Small driving pulley for the last belt stage of a robot's tool rotation, 600 a year. It sits on a 10 mm upright shaft with a 3 mm key that stands 1.2 mm out of the shaft.

The space along the shaft is 16 mm. Below is the shaft's head, above is the boss of a larger pulley; both are 22 mm across and are clamped hard against this piece. The key has round ends; it starts 2.5 mm above the shaft's head and runs on into the larger pulley. The belt is 3GT with 3 mm pitch, 15 mm wide, and its back runs 20.7 mm across here. The ratio needs 20 teeth.

At peak it passes on 2.4 N m, with 249 N of belt pull on the 6.4 teeth in mesh. It turns at up to 1,680 rpm and reverses at every move. The air is dry and clean.

Twenty teeth give a tip diameter of only 18.3 mm, and a 10 mm bore with a keyway has to fit inside. The keyway is 1.4 mm deep, which leaves about 1.4 mm between its corners and the tooth roots. That thin place, loaded in both directions, is why I choose 7075-T6.

The key's flank carries 2.4 / 0.005 = 480 N over roughly 12 x 1.2 mm, about 33 MPa.

The pinion is a plain toothed sleeve, 16 mm long. It needs no flanges, since the shaft's head and the upper pulley's boss stand past the belt's back on both sides. So it can be cut from a long toothed bar: bored, faced, broached, tumbled and anodised. The lower end of the bore has a 0.6 mm chamfer to clear the corner at the shaft's head.

CAD program (CadQuery, mm):

```python
"""Idler pinion."""

import math
import cadquery as cq

BELT_PITCH = 3
BELT_LAND = 0.38
TOOTH_DEEP, TOOTH_ROOT_R, TOOTH_FLARE, TOOTH_TIP_R = 1.2, 0.85, 15, 0.3  # the pulleys' 3GT groove
J4_TEETH = (18, 50, 20, 84)
IDLER_D = 10
IDLER_KEY_WIDE, IDLER_KEY_WAY = 3, 1.4  # DIN 6885 A, with its depth in the hub
IDLER_LOW = 364.5
IDLER_SPLIT = 380.5


def pitch_r(teeth):
    return teeth * BELT_PITCH / (2 * math.pi)


def polar(r, angle):
    return r * math.cos(math.radians(angle)), r * math.sin(math.radians(angle))


def tip_r(teeth):
    return round(pitch_r(teeth) - BELT_LAND, 2)


def toothed(teeth, height):
    """A 3GT rim: round-bottomed grooves with flared flanks and rounded tips."""
    r, (u, v), (du, dv) = tip_r(teeth), polar(TOOTH_ROOT_R, 90 + TOOTH_FLARE), polar(1, TOOTH_FLARE)
    groove = (
        cq.Workplane("XY")
        .moveTo(u, v)
        .threePointArc((-TOOTH_ROOT_R, 0), (u, -v))
        .lineTo(u + du, -v - dv)
        .lineTo(u + du, v + dv)
        .close()
        .extrude(height)
        .val()
    )
    grooves = (
        cq.Workplane("XY")
        .polarArray(r - TOOTH_DEEP + TOOTH_ROOT_R, 0, 360, teeth)
        .eachpoint(lambda loc: groove.moved(loc))
    )
    return (
        cq.Workplane("XY")
        .circle(r)
        .extrude(height)
        .cut(grooves)
        .edges("|Z")
        .filter(lambda e: math.hypot(e.Center().x, e.Center().y) > r - 0.01)
        .fillet(TOOTH_TIP_R)
        .rotate((0, 0, 0), (0, 0, 1), 180 / teeth)
    )


teeth = J4_TEETH[2]

# In the hub, on its +x side.
keyway = cq.Workplane("XY").box(
    IDLER_D / 2 + IDLER_KEY_WAY, IDLER_KEY_WIDE, 60, centered=(False, True, True)
)

result = (
    toothed(teeth, IDLER_SPLIT - IDLER_LOW)
    .faces("<Z")
    .workplane(origin=(0, 0, 0))
    .cskHole(IDLER_D, IDLER_D + 2 * 0.6, 90)
    .cut(keyway)
)
```
